The rear of a fan-cooled motor needs a grille that lets air in, keeps fingers out and carries the fan itself, so that both come off together.

Seen from the rear, with the axis as zero:
- Shroud inside: 213 square, corners cut.
- Four pillars, tapped M5, at 82 across and 82 up or down.
- Fan, 1.1 kg: foot 72 across, M4 threads on a 58 circle at 45°. The impeller is 185 across with a hub of 92, and its blades come within about 30 of the grille.
- The fan's 5 mm lead has to be tied down on its way from the foot outward, toward the upper left.
- A capacitor hangs on a pressed-in M4 nut, 92 left and 34 up. That nut needs a 5.4 hole.

The fan is earthed through its lead, and its screws must earth the grille. Coolant spray is present. 1,500 a year are wanted.

The grille carries the fan and a pressed-in nut, and a plate takes both more simply than bent wire. I laser cut 2 mm DC01, which needs no tool, and powder coat it with the screw seats masked for earthing.

Six rings of slots, 6.5 wide, lie between radii of 41 and 92. A fingertip can enter 6.5, but ISO 13857 then asks for 20 to the blades, and they keep about 30. Together they open about 14,000 mm², some 70 per cent of the area that the blades sweep. The ribs between them are 2.5 wide.

Six spokes, 8 wide, run from the solid middle to the rim and carry the fan's 11 N. One points to the upper left, and the 5 mm lead is tied behind it, out of the air's way. The solid middle covers the fan's foot.

The outline is 212 across, at least half a millimetre clear of the shroud all round, with its corners cut to match. Outside the slots there is room for the pillar screws, but not quite for the capacitor's nut. Its middle would lie 5.8 from an unbroken outermost slot, and a pressed-in M4 nut wants about 7 to any edge, or the edge bulges and the nut holds less. So a web 8 wide breaks that slot beside the nut, which leaves 8.6 and costs some 60 mm² of opening.

The model, in build123d:

```python
"""Fan guard."""

import math
from build123d import *

CLEAR = {3: 3.4, 4: 4.5, 5: 5.5, 6: 6.6, 8: 9.0}
DRAFT = 2
SHROUD = 216
BEVEL = 19
SHEET = 1.5
FAN_PLATE_GAP = 0.5
PILLAR_XY = 82
GUARD_T, GUARD_SLOT, GUARD_RADII, GUARD_SPOKE = 2, 6.5, (44, 53, 62, 71, 80, 89), 8
FAN_PCD = 58
CAPACITOR_AT = (-92, 34)
TOP = SHROUD / 2
CLINCH = {4: (7.9, 5.4), 5: (8.7, 6.4)}  # body, shank


def polar(r, degrees):
    return r * math.cos(math.radians(degrees)), r * math.sin(math.radians(degrees))


def grid(dx, dy, x=0.0, y=0.0):
    """Four places, dx by dy apart, about x, y."""
    return [(x + i * dx / 2, y + j * dy / 2) for i, j in ((1, 1), (-1, 1), (-1, -1), (1, -1))]


PILLARS = grid(2 * PILLAR_XY, 2 * PILLAR_XY)
FAN_HOLES = [polar(FAN_PCD / 2, 45 + 90 * k) for k in range(4)]


def octagon_points(across, flat):
    h = across / 2
    return [(h, flat), (flat, h), (-flat, h), (-h, flat), (-h, -flat), (-flat, -h), (flat, -h), (h, -flat)]


def octagon(across, flat, z=0.0, r=0.0):
    with BuildSketch(Plane.XY.offset(z)) as s:
        Polygon(*octagon_points(across, flat), align=None)
        if r:
            fillet(s.vertices(), r)
    return s.sketch


def lean(depth, degrees=DRAFT):
    return depth * math.tan(math.radians(degrees))


SHROUD_FLAT = TOP - BEVEL
INSIDE = SHROUD - 2 * SHEET
INSIDE_FLAT = SHROUD_FLAT - lean(SHEET, 22.5)

with BuildPart() as p:
    with BuildSketch():
        add(octagon(INSIDE - 2 * FAN_PLATE_GAP, INSIDE_FLAT - FAN_PLATE_GAP, r=2))
        for r in GUARD_RADII:
            webs = [60 * k for k in range(7)]
            if r == GUARD_RADII[-1]:  # one more web, beside the capacitor's pressed-in nut
                webs = sorted([*webs, math.degrees(math.atan2(CAPACITOR_AT[1], CAPACITOR_AT[0]))])
            gap_angle = math.degrees((GUARD_SPOKE + GUARD_SLOT) / r)
            for a, b in zip(webs, webs[1:]):
                with BuildLine(mode=Mode.PRIVATE) as path:
                    CenterArc((0, 0), r, a + gap_angle / 2, b - a - gap_angle)
                SlotArc(path.wire(), GUARD_SLOT, mode=Mode.SUBTRACT)
        for places, d in ((PILLARS, CLEAR[5]), (FAN_HOLES, CLEAR[4]), ([CAPACITOR_AT], CLINCH[4][1])):
            with Locations(*places):
                Circle(d / 2, mode=Mode.SUBTRACT)
    extrude(amount=GUARD_T)

result = p.part
```
